This gear turns an 8 t stone-carving table from a gearbox shaft.

- It meshes with an internal ring gear: module 5, 100 teeth, 20°, at a centre distance of 200 mm.
- Ratio to the ring: 5:1.
- Shaft: 55 mm, with a key 16 x 10 x 45 mm sunk 6 mm.
- Along the shaft it may take 35 to 85 mm from the gearbox face. A loose anti-backlash gear, 10 mm wide, follows directly above.
- Five 6 mm spring pins, 55 long, stand in this gear and push the loose one. They lie on a 71 mm circle at 54, 126, 180, 234 and 306° from the key. Each is held over its lowest 12 mm and bends 0.6 mm over the free 38.
- Torque: 600 N m rated, 1,400 N m peak, both ways.
- Greased; 60 a year.

The ratio and the ring fix 20 teeth of module 5. What remains is to carry 1,400 N m and house the pins.

At the 50 mm pitch radius the peak force is 1,400 / 0.05 = 28 kN. Over the full 50 mm width, with a Lewis factor of 0.32, that is 28,000 / (50 x 5 x 0.32) = 350 N/mm² at the tooth root. I therefore choose 16MnCr5, turned, hobbed and case-hardened, with the bore ground last, since the quench can move it by as much as its whole interference.

The bore is 54.97 mm, so the gear is shrunk on. An interference of 0.03 mm presses it on with about 34 N/mm², which at a friction of 0.12 holds some 900 N m: at the rated 600 N m it cannot rock on its key when the torque reverses. At the peak the key takes the other 500 N m, with 160 N/mm² on its side, so it must fit the keyway tightly. The keyway's corners are rounded to 0.5 mm against cracks in the quench.

Each pin hole is reamed to 6 mm at the bottom and opened to 8 mm above, which leaves the pin 1 mm to bend either way. The opening is 37.4 mm deep at full diameter, and its cone meets the 6 mm bore 0.6 mm further down, so the pin is held over 12 mm and free over 38. With an opening of 36 mm the bore would reach 13.4 mm up, and the pin, free over only 36.6 mm, would push 12% harder. About 4 mm of steel stays between these holes and the bore, and as much to the tooth roots.

The model, in build123d:

```python
"""Table pinion, with its keyway on +x. z = 0 is its lower end, 35 from the gearbox face."""

import math
from typing import NamedTuple
from build123d import *

PITCH = {3: 0.5, 4: 0.7, 5: 0.8, 6: 1, 8: 1.25, 10: 1.5, 12: 1.75, 16: 2, 20: 2.5, 24: 3}
DRILL_POINT, JIG_POINT = 140, 118
LEAD_IN = 0.5
Z_TO_X = Rot(0, 90, 0)


class Holes(NamedTuple):
    """Like holes. thread: its depth, in a hole drilled to depth; sink: the depth of a counterbore sink_d across."""
    places: list
    d: float
    depth: float
    thread: float = 0
    sink: float = 0
    sink_d: float = 0
    blind: bool = False
    reamed: bool = False
    point: float = DRILL_POINT


def ring_of(pcd, angles, z=0):
    """Places on a pitch circle about z: so many evenly, or at these angles."""
    angles = [360 * (k + 0.5) / angles for k in range(angles)] if isinstance(angles, int) else angles
    return [Rot(0, 0, a) * Pos(pcd / 2, 0, z) for a in angles]


def polar(r, angle):
    return r * math.cos(math.radians(angle)), r * math.sin(math.radians(angle))


def half_section(profile):
    """The face with these corners (radius, height); a third number rounds its corner."""
    corner, edges = [Vector(p[0], 0, p[1]) for p in profile], []
    for k, p in enumerate(profile):
        come, go = (corner[k] - corner[k - 1]).normalized(), (corner[(k + 1) % len(corner)] - corner[k]).normalized()
        back = p[2] * math.tan(math.radians(come.get_angle(go)) / 2) if len(p) > 2 else 0
        edges.append((corner[k] - come * back, come, corner[k] + go * back))
    arcs = [Edge.make_tangent_arc(a, w, b) for a, w, b in edges if a != b]
    return Face(Wire(arcs + [Edge.make_line(edges[k - 1][2], edges[k][0]) for k in range(len(edges))]))


def lathe(profile, place=Location()):
    """The solid of that outline about the z of a place."""
    return Solid.revolve(half_section(profile), 360, Axis.Z).moved(place)


def drill(*sets):
    """Cuts these holes in the piece that is being built."""
    tools = []
    for h in sets:
        core = (h.d - PITCH[h.d] if h.thread and h.blind else h.d) / 2
        mouth = [(h.sink_d / 2, 1), (h.sink_d / 2, -h.sink), (h.d / 2, -h.sink)] if h.sink else [(h.d / 2, 1)]
        step = [(h.d / 2, -h.thread), (core, -h.thread)] if h.thread and h.blind else []
        tip = core / math.tan(math.radians(h.point / 2))
        end = [(core, -h.depth), (0, -h.depth - tip)] if h.blind else [(core, -h.depth - 1), (0, -h.depth - 1)]
        tool = lathe([(0, 1), *mouth, *step, *end])
        tools += [tool.moved(p) for p in h.places]
    if tools:
        add(tools, mode=Mode.SUBTRACT, clean=False)


def belt_outline(*wheels):
    """The face that a string round these circles (x, y, radius), listed anticlockwise, encloses."""
    normals = []
    for (x0, y0, r0), (x1, y1, r1) in zip(wheels, wheels[1:] + wheels[:1]):
        normals.append(math.degrees(math.atan2(y1 - y0, x1 - x0) - math.acos((r0 - r1) / math.hypot(x1 - x0, y1 - y0))))
    edges = []
    for k, (x, y, r) in enumerate(wheels):
        start, end, (nx, ny, nr) = normals[k - 1], normals[k], wheels[(k + 1) % len(wheels)]
        arc = [Vector(x, y) + Vector(*polar(r, a)) for a in (start, start + (end - start) % 360 / 2, end)]
        edges += [Edge.make_three_point_arc(*arc), Edge.make_line(arc[2], Vector(nx, ny) + Vector(*polar(nr, end)))]
    return Face(Wire(edges))


def rounded_box(width, depth, radius, x=0, y=0):
    return [(x + i * (width / 2 - radius), y + j * (depth / 2 - radius), radius) for i, j in ((1, 1), (-1, 1), (-1, -1), (1, -1))]


class Gear(NamedTuple):
    """Involute teeth of 20 degrees; one tooth stands on +x."""
    module: float
    teeth: int
    backlash: float = 0.12

    @property
    def r(self):
        return self.module * self.teeth / 2

    def outline(self, inside=False):
        """The toothed face; inside: the opening of a ring gear, with a gap on +x."""
        m, base = self.module, self.r * math.cos(math.radians(20))
        tip, root = (self.r + 1.25 * m, self.r - m) if inside else (self.r + m, self.r - 1.25 * m)
        involute = lambda r: math.tan(a := math.acos(min(base / r, 1))) - a
        thick = math.pi * m / 2 + (self.backlash if inside else -self.backlash)
        low = max(base, root)
        radii = [low, self.r, tip]
        return toothed([(r, math.degrees(thick / 2 / self.r + involute(self.r) - involute(r))) for r in radii], root, self.teeth, 0.48 * m)


def toothed(flank, root, teeth, fillet=0):
    """A face with teeth whose flank is an arc through three (radius, half angle); where there is room, it runs on inward to a fillet."""
    edges, step, (low, wide), (tip, narrow) = [], 360 / teeth, flank[0], flank[-1]
    foot = math.degrees(fillet / root) if low > root + fillet > root else 0
    for k in range(teeth):
        at = lambda r, a: Vector(*polar(r, k * step + a))
        edges.append(Edge.make_three_point_arc(*[at(r, -a) for r, a in flank]))
        edges.append(Edge.make_three_point_arc(at(tip, -narrow), at(tip, 0), at(tip, narrow)))
        edges.append(Edge.make_three_point_arc(*[at(r, a) for r, a in flank[::-1]]))
        for a, side in ((wide, 1), (step - wide, -1)) if low > root else ():
            edges.append(Edge.make_line(at(low, a), at(root + fillet * bool(foot), a)))
            if foot:
                edges.append(Edge.make_three_point_arc(at(root + fillet, a), at(root + 0.29 * fillet, a + 0.29 * side * foot), at(root, a + side * foot)))
        edges.append(Edge.make_three_point_arc(at(root, wide + foot), at(root, step / 2), at(root, step - wide - foot)))
    return Face(Wire(edges))


class Key(NamedTuple):
    """A parallel key after DIN 6885 (in hollow shafts its low form), on +x of its shaft: sunk deep into it, with 0.2 over its back."""
    shaft: float
    width: float
    height: float
    sunk: float
    length: float

    @property
    def floor(self):
        return self.shaft / 2 - self.sunk

    @property
    def roof(self):
        return self.floor + self.height + 0.2

    def solid(self, middle=0):
        ends = (self.length - self.width) / 2
        shape = belt_outline((ends, 0, self.width / 2), (-ends, 0, self.width / 2))
        return Solid.extrude(shape, (0, 0, self.height)).moved(Pos(self.floor, 0, middle) * Z_TO_X)

    def keyway(self, low, high):
        return Solid.make_box(self.roof, self.width, high - low, Plane((0, -self.width / 2, low)))

    def bought(self):
        return {"bought": f"parallel key DIN 6885 {self.width} x {self.height} x {self.length}", "material": "steel C45", "finish": "steel"}


TIGHT = 0.03


def shrunk_bore(key):
    """For a hub on a k6 seat; a small one is less tight, so that it does not crack."""
    return key.shaft - (TIGHT if key.shaft > 20 else 0.008)


TABLE_PINION = Gear(5, 20)
GEARBOX_KEY = Key(55, 16, 10, 6, 45)
TABLE_PINION_WIDE = 50
SPRING_PIN = (6, 55)
SPRING_PIN_ROOT = 12
SPRING_PIN_ROOM = 8
SPRING_PINS = ring_of(71, (54, 126, 180, 234, 306))
KEYWAY_CORNER = 0.5  # against cracks in the quench


class Pinion(NamedTuple):
    """A spur gear, shrunk on over its key if it has one. lip: stands into the low end of its bore, and is as long as it is high."""
    gear: Gear
    wide: float
    bore: float
    key: Key = None
    holes: tuple = ()
    lip: float = 0

    @property
    def roof(self):
        """The keyway's round corners lie over the key's back."""
        return self.key.floor + self.key.height + KEYWAY_CORNER

    def blank(self):
        r, bore, c = self.gear.r + self.gear.module, self.bore / 2, LEAD_IN
        low = [(bore, self.lip), (bore - self.lip, self.lip), (bore - self.lip, c), (bore - self.lip + c, 0)] if self.lip else [(bore, c), (bore + c, 0)]
        return [(r, 0), (r, self.wide), (bore + c, self.wide), (bore, self.wide - c), *low]


_tops = [Pos(0, 0, TABLE_PINION_WIDE) * p for p in SPRING_PINS]
_cone = (SPRING_PIN_ROOM - SPRING_PIN[0]) / 2 / math.tan(math.radians(JIG_POINT / 2))  # the height of the opening's cone, which ends where the pin is held
_pin_holes = (Holes(_tops, SPRING_PIN_ROOM, TABLE_PINION_WIDE - SPRING_PIN_ROOT - _cone, blind=True, point=JIG_POINT), Holes(_tops, SPRING_PIN[0], TABLE_PINION_WIDE, reamed=True))
TURNTABLE_PINION = Pinion(TABLE_PINION, TABLE_PINION_WIDE, shrunk_bore(GEARBOX_KEY), GEARBOX_KEY, _pin_holes)
pinion = TURNTABLE_PINION

with BuildPart() as piece:
    extrude(pinion.gear.outline(), pinion.wide, dir=(0, 0, 1))
    revolve(half_section([(0, 0), (0, pinion.wide), *pinion.blank()[2:]]), Axis.Z, mode=Mode.SUBTRACT, clean=False)
    if pinion.key:
        extrude(belt_outline(*rounded_box(pinion.roof, pinion.key.width, KEYWAY_CORNER, pinion.roof / 2)), pinion.wide, dir=(0, 0, 1), mode=Mode.SUBTRACT)
    for holes in pinion.holes:
        drill(holes)

result = piece.part
```
